Job: the outer wall of a hollow upright that carries one side of a tilting cooker head, about 110 N at the pivot.

Datum: the middle of the upright's foot. A 1.5 mm rim surrounds the plate from 28 up; below that, two cheeks of the same sheet close the sides, and an 8 mm foot plate lies behind the plate's lower edge. All are welded to it. Inside the rim and the cheeks the space is 149 wide up to 27.9 high, then tapers to 77.4 at 305.5, with 18.5 mm top corners.

The pivot axis is 263 up. A hollow shaft ends 22 behind the plate's outer face, and its circlip, 37 across the ears, must go on and come off from outside. Power and signal cables leave the shaft there, turn down inside the upright and move whenever the head tilts. A round cover, 78 across, closes the access over a flat gasket; its three M4 screws lie on a 33 mm radius, one straight above the axis. Kitchen steam and splashes. 1,200 a year.

This is a flat blank: 304 sheet, 1.5 thick, laser cut to fill the rim so that the weld runs along a flush edge. Matching the rim's thickness makes that weld even, and the closed box, not the plate alone, carries the 110 N.

The access opening is 52. It passes the 37 mm circlip with about 7 all round for the pliers, and still leaves the 78 mm cover a sealing band 13 wide.

A 1.5 mm sheet is too thin to tap for M4, so three 5.4 holes take clinch nuts. Their edges stay 4.3 from the opening, and the top one's centre is 9.5 from the plate's top edge.

The cables move past the opening, so its edge is brushed to a 0.2 to 0.5 break before welding.

CAD program (CadQuery, mm):

```python
"""Left outer plate."""

import math
import cadquery as cq

SHEET = 1.5  # this plate, and the rim and cheeks round it
CLINCH = {3: (4.2, 6.3, 1.5), 4: (5.4, 7.9, 2)}  # self-clinching nuts: hole, body, height
DECK_Z = 247
UPRIGHT_H = 307
UPRIGHT_FOOT = 152
UPRIGHT_TOP = 80
UPRIGHT_R = 20
CHEEK_H = 28
PIVOT_Z = 510
PIVOT_H = PIVOT_Z - DECK_Z
ACCESS_HOLE = 52
ACCESS_SCREW_R = 33


def polar(r, angle):
    return r * math.cos(math.radians(angle)), r * math.sin(math.radians(angle))


FOOT_HALF = UPRIGHT_FOOT / 2 - SHEET
ACCESS_SCREWS = [polar(ACCESS_SCREW_R, a) for a in (90, 210, 330)]


def upright_outline():
    """What the rim and the cheeks enclose, in y and z."""
    lean = math.atan((UPRIGHT_FOOT - UPRIGHT_TOP) / 2 / (UPRIGHT_H - CHEEK_H))
    top, high = UPRIGHT_TOP / 2 - SHEET * math.tan(math.pi / 4 - lean / 2), UPRIGHT_H - SHEET
    knee = high - (FOOT_HALF - top) / math.tan(lean)
    return [(FOOT_HALF, 0), (FOOT_HALF, knee), (top, high), (-top, high), (-FOOT_HALF, knee), (-FOOT_HALF, 0)]


opening = ACCESS_HOLE
screws = ACCESS_SCREWS
screw_d = CLINCH[4][0]

holes = (
    cq.Workplane("YZ", origin=(0, 0, PIVOT_H))
    .circle(opening / 2)
    .pushPoints(screws)
    .circle(screw_d / 2)
    .extrude(-SHEET)
)

plate = (
    cq.Workplane("YZ")
    .polyline(upright_outline())
    .close()
    .extrude(-SHEET)
    .edges("|X")
    .edges(">Z")
    .fillet(UPRIGHT_R - SHEET)
    .cut(holes)
)

result = plate
```
